At each corner of a small guided cart an ultrasonic sensor looks 30 degrees outward from straight ahead (at the rear, from straight back), and this piece holds it; 1,200 are needed a year. The body wall is 1.5 mm steel, painted after welding, with a 20 mm outside corner radius. Its opening is 30 mm high and runs from 33.5 mm inside the side face, along the front and round the corner, to 20 mm behind the front face. Flat plates close the pocket above and below, 30 mm apart. The sensor has an M18 x 1 barrel, a 26.5 mm flange and a nose 10 mm ahead of its seat, which must stay within the body's outline; a nut holds it from behind.

The sensor needs a flat seat square to its 30 degree aim, joined to two walls that meet it at different angles. A shallow U does both. It is laser cut and bent from 1.5 mm DC01, the same gauge as the body wall, so the two weld and paint alike.

The U is 37 mm wide inside, which leaves about 5 mm on each side of the flange. It is 30 mm high, to fill the space between the closing plates. The seat lies 10 mm behind the front wall's inner edge at the opening, measured along the aim, so the nose stays inside the corner.

The legs are unequal, 9.1 and 7.3 mm deep inside. Each stops where its outer corner touches the inside of the front or side wall, so square-cut ends will do. The hole is 18.4 mm, for the M18 barrel with 0.4 mm of play.

CAD program (build123d, mm):

```python
"""Pocket wall. The legs stop where they meet the front wall and the side wall.
The origin is the middle of the seat's front face; the sensor looks toward -y.
z is up at two diagonally opposite corners; at the other two the piece is turned over."""

import math
from build123d import *

SKIN_T = 1.5
PANEL_PLAY = 0.4
HEAD_D = 18
POCKET_H = 30
POCKET_W = 37
POCKET_AIM = 30
POCKET_DEEP = 10


def bent(plane, outside, t):
    """Section of a sheet bent at a radius of t: one face, here the inside of the U, runs through the points, and the metal lies to their left."""
    points = [Vector(p) for p in outside]
    lefts = [Vector(0, 0, 1).cross((b - a).normalized()) for a, b in zip(points, points[1:])]
    pairs = list(zip([lefts[0], *lefts], [*lefts, lefts[-1]]))
    inside = [p + (a + b) * (t / (1 + a.dot(b))) for p, (a, b) in zip(points, pairs)]
    with BuildSketch(plane) as section:
        Polygon(*points, *inside[::-1], align=None)
        for p, q, (a, b) in list(zip(points, inside, pairs))[1:-1]:
            wide, tight = (p, q) if a.cross(b).Z > 0 else (q, p)
            fillet(section.vertices().sort_by_distance(tight)[0], t)
            fillet(section.vertices().sort_by_distance(wide)[0], 2 * t)
    return section.sketch


half, aim = POCKET_W / 2, math.tan(math.radians(POCKET_AIM))
with BuildPart() as wall:
    extrude(bent(Plane.XY, [(-half, SKIN_T * aim - POCKET_DEEP), (-half, 0), (half, 0), (half, SKIN_T / aim + 0.1 - POCKET_DEEP)], SKIN_T), POCKET_H / 2, both=True)
    with BuildSketch(Plane.XZ):
        Circle((HEAD_D + PANEL_PLAY) / 2)
    extrude(amount=-SKIN_T, mode=Mode.SUBTRACT)

result = wall.part
```
